- Job: covers three openings in the front of a pipette's grip, through which the user reads a stack of number drums.
- Datum: centre of the flat seat inside the shell's wall. Heights run upward.
- Openings: 7 mm wide with 0.8 mm corner radii, at heights -11.5 to -6.2, -2.8 to 1.3 and 4.7 to 8.8 mm. The wall is 1.1 mm thick.
- Behind the seat: a round-ended pocket, 30.2 x 10.2 mm; the frame's face lies 1.15 mm back and the drums' surface 1.6 mm back.
- The lowest drum has ticks 1.0 mm apart, rising from height -11.5 mm. They must be read against a fixed mark.
- Wiped with 70% ethanol; steam at 121 °C.
- 5,000 a year.

The window must stay clear through steam at 121 °C. Acrylic would soften, and polycarbonate degrades with repeated steaming, so I mould it in PMP between two polished halves.

Three panes on one flange make a single piece. The panes stand 1.0 mm proud, so they end 0.1 mm below the shell's surface and are shielded from scratches. They are 0.06 mm larger than the openings, which holds them without glue.

The flange is 30 x 10 mm with round ends and 1 mm thick. It fits the pocket, and the frame behind keeps it from being pushed in.

The mark is a V-groove, 0.2 mm deep and 3.3 mm long, centred on the lower edge of the bottom pane. It is on the back face, only 0.6 mm from the drum, which keeps parallax small.

The model, in CadQuery:

```python
"""Window. The origin is the brief's datum; heights run along +Y, and +Z points out of the grip."""

import cadquery as cq

TIGHT = 0.06
WINDOW_H, WINDOW_L, WINDOW_W, WINDOW_T, WINDOW_SEAT, WINDOW_FACE, PANE_W = 54.8, 30, 10, 1, 9.7, 10.7, 7
BAY_H = 43.3
RING_H = BAY_H
RING_PITCH = 7.5
GEAR_TOP = 1.2
DRUM_TOP = 5.3
TICK_L = 1.1


def panes(depth, grow=0.0):
    """A pane for each of the shell's openings, larger by grow in width and height."""
    solids = cq.Workplane("XY")
    for k, low in enumerate((0, GEAR_TOP, GEAR_TOP)):
        pane = (
            cq.Workplane("XY")
            .center(0, RING_H + k * RING_PITCH + (low + DRUM_TOP) / 2 - WINDOW_H)
            .rect(PANE_W + grow, DRUM_TOP - low + grow)
            .extrude(depth)
            .edges("|Z")
            .fillet(0.8 + grow / 2)
        )
        solids = solids.add(pane)
    return solids


# index line for the ticks
index_line = (
    cq.Workplane("XY")
    .box(0.3, 3 * TICK_L, 0.3)
    .rotate((0, 0, 0), (0, 1, 0), 45)
    .translate((0, RING_H - WINDOW_H, -WINDOW_T))
)

result = (
    cq.Workplane("XY")
    .slot2D(WINDOW_L, WINDOW_W, 90)
    .extrude(-WINDOW_T)
    .union(panes(WINDOW_FACE - WINDOW_SEAT, TIGHT))
    .cut(index_line)
)
```
